A console stands on a 30 mm square post, corners R3, in front of a level 40 mm square tube, also with corners R3, at the end of a field robot. Two U-bolts pull post and tube together, but alone they let the post lean sideways. A part is needed that keeps it upright.

- Datum: the tube's centre. The post touches the tube's front face.
- The U-bolts pass 36 below and 48 above the datum, with M6 legs at ±18.
- Behind the tube they end in a flat plate, 60 wide and 110 high, which needs a flat face to press on. There is at most 6 mm for this part between tube and plate.
- Someone leaning on the console pushes sideways with 100 N, 402 above the datum.
- No holes in the tube.
- Outdoors, 20 a year.

The tube itself is the best reference for square, so the part is a channel that hugs it from behind, 40.4 wide inside and 90 long. Both flanges reach 12 past the tube's front and are notched 30.4 wide for the post. That holds the post above and below the tube.

Leaning gives 100 x 0.402 = 40 N m. The flanges are 43.4 apart, so the lower notch takes about 880 N and the upper one, which also bears the push itself, 980 N. Beside the post's rounded corner 9 of the 12 bear, on an edge 3 thick. That is 36 MPa at the upper notch, easy for S235. The 0.4 of play lets the post lean by about half a degree in the notches before they bear. The channel has the same play on the tube, which over its length of 90 adds a quarter: three quarters of a degree in all.

It is laser-cut from 3 mm sheet, folded twice and powder-coated. The web is the flat face for the clamping plate. At 23 from the datum, the flanges stay clear of both U-bolts, so the part needs no holes.

The part in CadQuery (millimetres):

```python
"""Post bracket.

The origin lies in the middle of the tube's back face, 20 behind the tube's centre; x runs along the tube, z away from the post.
"""

import cadquery as cq

TUBE = 40
CONSOLE_POST = 30
POST_BRACKET, POST_BRACKET_T, POST_BRACKET_PLAY = (90, 12), 3, 0.4  # width, and how far it reaches past the tube


def post_bracket_sheet():
    """A channel that hugs the cross tube from behind; the notches in its flanges keep the post upright."""
    (width, reach), thick, play = POST_BRACKET, POST_BRACKET_T, POST_BRACKET_PLAY
    inside, flat = TUBE + play, TUBE - thick
    bottom = -(thick + flat + reach)
    channel = (
        cq.Workplane("XY", origin=(0, 0, bottom))
        .rect(width, inside + 2 * thick)
        .extrude(thick - bottom)
        .edges("|X and >Z")
        .fillet(2 * thick)
    )
    hollow = (
        cq.Workplane("XY", origin=(0, 0, bottom))
        .rect(width, inside)
        .extrude(-bottom)
        .edges("|X and >Z")
        .fillet(thick)
    )
    notch = (
        cq.Workplane("XY", origin=(0, 0, -thick - (flat - 1)))
        .rect(CONSOLE_POST + play, 2 * TUBE)
        .extrude(-2 * reach)
    )
    return channel.cut(hollow).edges("|Y and <Z").fillet(6).cut(notch)


result = post_bracket_sheet()
```
